This cover keeps rain off the electronics of a three-armed cargo drone; we need 100 a year. Measure x toward the tail from the frame's centre and z from the ground. It fastens to the outer faces of four posts, at (30, ±152) and (−64, ±118), z = 668, which take M4 screws, toe in by 20° toward the nose and lean inward by 3°. Outside them, along the same 20°, the upright backs of two battery cages stand 138 mm from the centre. The tallest module reaches z = 733, and satellite antennas must work beneath the cover. Three arm roots, 50 mm wide with their tops at z = 700, carry a 2.5 mm deck plate. The rear two pass out through the cover with the plate on them, ending at (142, ±185), 50° off the tail; the front one ends at x = −212, and its arm, as wide, passes out from there. The front arm's lock moves above its root, and its hinge pin is 72 mm wide at z = 640. Behind the lock, at x = −164, a foam dam on the deck reaches up to the cover's inside and stops the rain. Near (20, ±98) a battery plug of 42 × 20 mm, its corners rounded by 4 mm, must pass up through the cover as this is lowered; a split silicone grommet then closes the hole round the leads.

The antennas rule out metal, and the cover stands in the sun, so I vacuum form it in ASA. One raised tool is enough for 100 a year. The walls lean 3°, which matches the posts and lets the shell off the tool. Facets meet in a 24 mm radius so that the sheet doesn't thin at sharp corners; the wall is 2.1 mm. At the rim the flanks stay 2 mm clear of the battery cages.

The roof at z = 768 leaves about 30 mm above the tallest module for cables. The rear notches are 55 mm wide and end at z = 708, 5.5 mm over the deck plate on the roots. The front notch is open to the top back to x = −186, because the lock moves there, and widens to 76 mm at the rim for the hinge pin; the foam dam stops the rain that enters there. Two upright slots of 48 × 24 mm let the battery plugs through, with only 0.2 mm to spare at the plugs' corners, so they must not be cut smaller. Notches and slots are routed after forming, and the screw holes are drilled. The inner corners of the rear notches and of the hinge pin's notch have a 3 mm radius, from a 6 mm cutter: at sharp ones ASA would crack, and the radius still clears roots and pin.

The part in build123d (millimetres):

```python
"""Canopy."""

import functools
import math
from build123d import *

ARM_Z = 674
NOSE_POD_X = -690
REAR_POD_X, REAR_POD_Y, REAR_ARM_ANGLE = 449, 551, 50
ARM_LENGTH = 478  # joint face to rotor axis
FLANK_ANGLE = 20  # the body's sides and the batteries toe in toward the nose
CLEAR = {3: 3.4, 4: 4.5, 5: 5.5, 6: 6.6}
ROOT_LENGTH = 72
POST_SPAN = 50
CANOPY_SCREW_Z = 668
CANOPY_Z, CANOPY_TOP, CANOPY_R, CANOPY_WALL, CANOPY_DRAFT = 638, 768, 24, 2.1, 3
CANOPY_NOSE, CANOPY_TAIL, CANOPY_FLANK, CANOPY_CORNER = 222, 182, 136, 187
SHOULDER_OUT, SHOULDER_Z, SHOULDER_SLOPE = 130, 728, 23
NOTCH_WIDTH, NOSE_NOTCH_X, NOTCH_R, REAR_NOTCH_Z = 55, -186, 10, 708
PIN_NOTCH_WIDTH, PIN_NOTCH_Z = 76, 650  # clears the nose arm's hinge pin
CUTTER_R = 3  # in the inner corners of the rear notches and the pin's, where ASA would crack if they were sharp
LEAD_ALONG = 52
LEAD_OUT = 85
LEAD_SLOT = (48, 24)
CAGE_ALONG = 30
MIN = (Align.CENTER, Align.CENTER, Align.MIN)


def sin(a):
    return math.sin(math.radians(a))


def cos(a):
    return math.cos(math.radians(a))


def tan(a):
    return math.tan(math.radians(a))


def polar(r, a, about=(0, 0)):
    return about[0] + r * cos(a), about[1] + r * sin(a)


def point(place, x=0, y=0, z=0):
    """Where a point of a placed piece lies."""
    return tuple((place * Pos(x, y, z)).position)


def way(place, x=0, y=0, z=1):
    """Where a direction of a placed piece points."""
    return tuple((Vector(point(place, x, y, z)) - Vector(point(place))).normalized())


SIDES = (-1, 1)
PODS = [Pos(NOSE_POD_X, 0, ARM_Z) * Rot(0, 0, 180)] + [Pos(REAR_POD_X, s * REAR_POD_Y, ARM_Z) * Rot(0, 0, s * REAR_ARM_ANGLE) for s in SIDES]
ROOTS = [p * Pos(-ARM_LENGTH, 0, 0) for p in PODS]
FLANKS = [Pos(*polar(CAGE_ALONG, s * FLANK_ANGLE)) * Rot(0, 0, s * FLANK_ANGLE + 90 * (s + 1)) for s in SIDES]  # x along, y inward, from the centre
LEAD_Z = SHOULDER_Z + (SHOULDER_OUT - LEAD_OUT) * tan(SHOULDER_SLOPE)
GROMMETS = [f * Pos(s * (CAGE_ALONG - LEAD_ALONG), -LEAD_OUT, LEAD_Z) * Rot(SHOULDER_SLOPE, 0, 0) for f, s in zip(FLANKS, SIDES)]
LEAD_SLOTS = [g * Pos(0, 0, -CANOPY_WALL / 2) * Rot(-SHOULDER_SLOPE, 0, 0) for g in GROMMETS]  # upright, in the middle of the wall


def canopy_out(z):
    return CANOPY_FLANK - (z - CANOPY_Z) * tan(CANOPY_DRAFT)


CANOPY_SCREWS = [f * Pos(s * POST_SPAN, -canopy_out(CANOPY_SCREW_Z), CANOPY_SCREW_Z) * Rot(90 - CANOPY_DRAFT, 0, 0) for f in FLANKS for s in SIDES]


def bore(at, along, d, depth, lead_in=0.0):
    """A hole from a point along a direction, with a chamfer at its mouth."""
    with Locations(Plane(at, z_dir=along)):
        Cylinder(d / 2, depth, align=MIN, mode=Mode.SUBTRACT)
        if lead_in:
            Cone(d / 2 + lead_in, d / 2, lead_in, align=MIN, mode=Mode.SUBTRACT)


def block(x, y, z, mode=Mode.ADD):
    """A box between the limits (from, to) on each axis."""
    with Locations((sum(x) / 2, sum(y) / 2, sum(z) / 2)):
        Box(abs(x[1] - x[0]), abs(y[1] - y[0]), abs(z[1] - z[0]), mode=mode)


CANOPY_FACETS = [
    (0, 0, CANOPY_TOP, 0),
    (180, CANOPY_NOSE, CANOPY_Z, 90 - CANOPY_DRAFT), (180, 0, CANOPY_TOP, 9), (180, 218, 707, 21),
    (0, CANOPY_TAIL, CANOPY_Z, 90 - CANOPY_DRAFT),
    *[facet for s in SIDES for facet in (
        (s * (90 + FLANK_ANGLE), CANOPY_FLANK, CANOPY_Z, 90 - CANOPY_DRAFT), (s * (90 + FLANK_ANGLE), SHOULDER_OUT, SHOULDER_Z, SHOULDER_SLOPE),
        (s * REAR_ARM_ANGLE, CANOPY_CORNER, CANOPY_Z, 90 - CANOPY_DRAFT), (s * REAR_ARM_ANGLE, 180, SHOULDER_Z, 28))]]


@functools.cache
def canopy_body(inset=0.0):
    """The canopy as a solid, running on below its rim: facets blended with one radius."""
    with BuildPart() as body:
        block((-300, 300), (-300, 300), (CANOPY_Z - 20, CANOPY_TOP))
        for toward, out, z, slope in CANOPY_FACETS:
            normal = Vector(*polar(sin(slope), toward), cos(slope))
            split(bisect_by=Plane(Vector(*polar(out, toward), z) - normal * CANOPY_R, z_dir=normal), keep=Keep.BOTTOM)
        offset(amount=CANOPY_R - inset, kind=Kind.ARC)
    return body.part


outside, inside = canopy_body(), canopy_body(CANOPY_WALL)
with BuildPart() as canopy:
    add(outside)
    add(inside, mode=Mode.SUBTRACT)
    split(bisect_by=Plane.XY.offset(CANOPY_Z))
    with BuildSketch(Plane.XY.offset(CANOPY_Z)):
        with Locations((NOSE_NOTCH_X - 30, 0)):
            RectangleRounded(60, NOTCH_WIDTH, NOTCH_R)
    extrude(amount=CANOPY_TOP - CANOPY_Z, mode=Mode.SUBTRACT)
    for root, width, top in zip(ROOTS, (PIN_NOTCH_WIDTH, NOTCH_WIDTH, NOTCH_WIDTH), (PIN_NOTCH_Z, REAR_NOTCH_Z, REAR_NOTCH_Z)):
        with BuildSketch(Plane(root * Pos(0, 0, CANOPY_Z - ARM_Z) * Rot(0, 90, 0))):  # across the arm, its middle on the rim
            RectangleRounded(2 * (top - CANOPY_Z), width, CUTTER_R)
        extrude(amount=ROOT_LENGTH, both=True, mode=Mode.SUBTRACT)
    for place in CANOPY_SCREWS:
        bore(point(place, 0, 0, 2), way(place, 0, 0, -1), CLEAR[4], 8)
    with BuildSketch(*[Plane(place) for place in LEAD_SLOTS]):
        SlotOverall(*LEAD_SLOT)
    extrude(amount=LEAD_SLOT[1] / 2, both=True, mode=Mode.SUBTRACT)

result = canopy.part
```
